Each end of our 15,500 rpm grinding spindle needs a nut that clamps two bearing inner rings through an oil slinger. We build 300 spindles a year, so 600 nuts of one design.

Distances run outward from the slinger's face, on which the nut bears. The shaft's ground journal, 30.002 to 30.008 mm, is full size to 3 mm and ends at 4 mm. An M25 x 1.5 right-hand thread starts at 7 mm and runs past the nut. A flinger with a 30 mm hub is screwed against the nut at 19.5 mm and jams it. Fixed rings of 39 mm bore surround the nut once the caps are on.

Bearing widths vary, so keep 1 mm of tightening travel in reserve. The nut carries 270 N of bearing preload and no running torque. The whole rotor may have 1.4 g mm of unbalance.

Fitters use hook spanners. At the rear they tighten the nut with the sleeve already in place, and the sleeve ends at 15.5 mm.

Balance governs this nut more than strength. It has about 11,200 mm³ of steel, or 88 g. Sitting 0.05 mm off centre on its thread, it would add 88 x 0.05 = 4.4 g mm, three times what the whole rotor may have. A ground 30.01 mm pilot therefore centres it on the journal, with 0.002 to 0.008 mm of play.

The pilot is 5.5 mm deep. The journal ends at 4 mm, so 1.5 mm of travel remains for narrow bearings. Behind it, 12.5 mm of M25 x 1.5 engages, about eight turns.

The nut is 19.5 mm long to meet the flinger, and 38 mm across to clear the fixed rings by 0.5 mm. Four slots, 5 mm wide and 5 mm long, are milled into the outer end. At the rear, 4 mm of their length stands out of the sleeve, where a hook spanner can reach. Four equal slots also keep the balance. Their sides are parallel and their floor is flat, 2 mm deep, so that a square hook seats. Half-round slots, 5 mm wide at the rim, would be only 3 mm wide 2 mm down, and the hook might ride out under the fitter's pull. A 2 mm cutter, fed in from the rim, leaves 1 mm radii only in the corners of their inner ends, which are drawn square; the 4 mm outside the sleeve keep their full width.

It is turned from 42CrMo4, a tough steel for a thread that is undone at every bearing change, then balanced and blackened.

CAD program (CadQuery, mm):

```python
"""Locknut."""

import cadquery as cq

CLOSE = 0.01
EDGE = 0.4
JOURNAL = 30
NUT_END = 22
NUT_THREAD, NUT_D, NUT_PILOT_L = 25, 38, 5.5  # M25 x 1.5, which the bearings pass freely; the nut is centred on the journal
NUT_SLOTS, NUT_SLOT_W, NUT_SLOT_L, NUT_SLOT_ROOT = 4, 5, 5, 17  # flat-floored for a square hook spanner; at the rear they stand out of the sleeve
SLINGER_WEB = 2.5
NUT_W = NUT_END - SLINGER_WEB

pilot = cq.Workplane("XY").circle((JOURNAL + CLOSE) / 2).extrude(NUT_PILOT_L)

slots = (
    cq.Workplane("XY", origin=(0, 0, NUT_W))
    .polarArray(NUT_SLOT_ROOT + NUT_SLOT_W, 0, 360, NUT_SLOTS)
    .rect(2 * NUT_SLOT_W, NUT_SLOT_W)
    .extrude(-NUT_SLOT_L)
)

nut = (
    cq.Workplane("XY")
    .circle(NUT_D / 2)
    .circle(NUT_THREAD / 2)
    .extrude(NUT_W)
    .cut(pilot)
    .faces("<Z")
    .edges()
    .chamfer(EDGE)
    .faces(">Z")
    .edges(cq.selectors.RadiusNthSelector(-1))
    .chamfer(EDGE)
    .cut(slots)
)

result = nut
```
